- Ties the left and right motor pads of a quadcopter together, so that a sideways blow can't swing one arm into its neighbour's space. The propellers pass only 3 mm apart.
- Datum: midway between the motors, x pointing away from the hub. Motor axes at (0, ±65). On each axis the pad has a 7 mm hole for the end of the motor's shaft, which must stay clear.
- Lies against the pads' undersides. The ground is 3.65 mm below them, and motor screw heads 1.65 mm high must fit in that too.
- Shares two M3 motor screws with each pad, 8 to 9.5 mm from the motor axis. At the +y motor they lie at -9 and -99 degrees from x; the other end mirrors this.
- A 2 mm spring pin at (3.6, ±60.0) locates each end before the motors are fitted.
- The hub's floor plate begins 46 mm towards the hub.
- Wet grass, frequent crashes; 4,000 a year.

Depth is settled first: 3.65 - 1.65 leaves 2 mm, so the brace is routed from 2 mm FR4. It springs back after a crash, where a thin alloy strip could stay bent.

Each end has two radial slots for the shared motor screws, which clamp it to the pad. A drilled 2 mm hole grips the locating pin, so the slots are already in line when the motor arrives. The end is cut away round the motor's shaft.

The two limbs are 4 mm wide and sweep 20 degrees towards the hub. That makes the tie springier than a straight bar, and its bending is greatest in the middle. There the limbs merge into a pointed web about 16 mm deep, with a small window. A 40 mm radius smooths the hollow side of the bend, which faces away from the hub. A 4 mm eye is drilled near each end.

CAD program (build123d, mm):

```python
"""Brace. Ties two motor pads together from below; in flight two motor screws clamp each end."""

import math
from build123d import *

PLATE_T = 2  # bottom plate, braces
INSIDE_R = 1.1  # smallest inside corner of a routed window
M3_HOLE = 3.2
PIN_D = 2
MOTOR_X, MOTOR_Y = 165 / 2, 130 / 2  # 127 mm propellers pass each other by 3
POST = 39 / 2  # the arm's axis runs to the motor from a point this far from the hub's centre in both directions
ARM_ANGLE = math.degrees(math.atan2(MOTOR_Y - POST, MOTOR_X - POST))
SHAFT_HOLE_D = 7
MOTOR_PCD = (16, 19)  # motor standard for 22 mm stators: M3 on a 16 x 19 cross
MOTOR_SLOT_R = sum(MOTOR_PCD) / 4
MOTOR_SLOT_RUN = (MOTOR_PCD[1] - MOTOR_PCD[0]) / 2
PAD_PIN = (0, -6.2)
BRACE_W, BRACE_SWEEP, BRACE_CROTCH = 4, 20, -9.3
BRACE_SLOPE = math.tan(math.radians(BRACE_SWEEP))
BRACE_INNER = BRACE_CROTCH - BRACE_W / math.cos(math.radians(BRACE_SWEEP))
BRACE_HALF = [
    (BRACE_CROTCH, 0, 40),
    (BRACE_CROTCH + 61 * BRACE_SLOPE, 61, 4),
    (11.8, 67, 3),  # under the pad
    (5, 67.5, 0),
    (-4.8, 60, 2),
    (-5.5, 52.6, 2),
    (BRACE_INNER + 48 * BRACE_SLOPE, 48, 5),
    (BRACE_INNER + 6.5 * BRACE_SLOPE, 6.5, 13),
    (-23.5, 0, 0.8),
]
APEX_WINDOW_HALF = [(-11.4, 3.4, INSIDE_R), (-17.6, 0, INSIDE_R)]
BRACE_EYE, BRACE_EYE_D = (4.8, 53.8), 4
BRACE_SLOT_ANGLES = (ARM_ANGLE - 45, ARM_ANGLE - 135)  # the two motor slots that it shares with each pad


def turned(x, y, angle, about=(0, 0)):
    """The point x, y of a frame that lies at about and is turned by angle."""
    c, s = math.cos(math.radians(angle)), math.sin(math.radians(angle))
    return about[0] + c * x - s * y, about[1] + s * x + c * y


def other_side(half):
    """The corners that mirror these about the x axis, in the order that goes on round."""
    return [(x, -y, *rest) for x, y, *rest in reversed(half) if y]


def both_sides(half):
    return half + other_side(half)


def tangents_meet(before, centre, radius, after):
    """Where the edges from two corners meet if they touch a circle between them (anticlockwise)."""
    normals = []
    for corner, side in ((before, 1), (after, -1)):
        away = Vector(*corner[:2]) - centre
        normals.append(away.normalized().rotate(Axis.Z, side * math.degrees(math.acos(radius / away.length))))
    return centre + (normals[0] + normals[1]) * (radius / (1 + normals[0].dot(normals[1])))


def outline(corners):
    """A sketch through the corners, each rounded to its radius."""
    points = [
        tangents_meet(corners[k - 1], Vector(x, y), r, corners[(k + 1) % len(corners)]) if about else Vector(x, y)
        for k, (x, y, r, *about) in enumerate(corners)
    ]
    with BuildSketch(mode=Mode.PRIVATE) as shape:
        with BuildLine():
            Polyline(*points, close=True)
        make_face()
        for point, corner in zip(points, corners):
            if corner[2]:
                fillet(shape.vertices().sort_by_distance(point)[0], corner[2])
    return shape.sketch


edge = outline(both_sides(BRACE_HALF))
window = outline(both_sides(APEX_WINDOW_HALF))
motor = (0, MOTOR_Y)
holes = [(BRACE_EYE, BRACE_EYE_D), (motor, SHAFT_HOLE_D), (turned(*PAD_PIN, ARM_ANGLE, motor), PIN_D)]
with BuildPart() as brace:
    with BuildSketch():
        add(edge)
        add(window, mode=Mode.SUBTRACT)
        for side in (1, -1):
            for angle in BRACE_SLOT_ANGLES:
                x, y = turned(MOTOR_SLOT_R, 0, angle, motor)
                with Locations((x, side * y)):
                    SlotCenterToCenter(MOTOR_SLOT_RUN, M3_HOLE, rotation=side * angle, mode=Mode.SUBTRACT)
    extrude(amount=PLATE_T)
    for (x, y), d in holes:
        with Locations((x, y), (x, -y)):
            Hole(d / 2)

result = brace.part
```
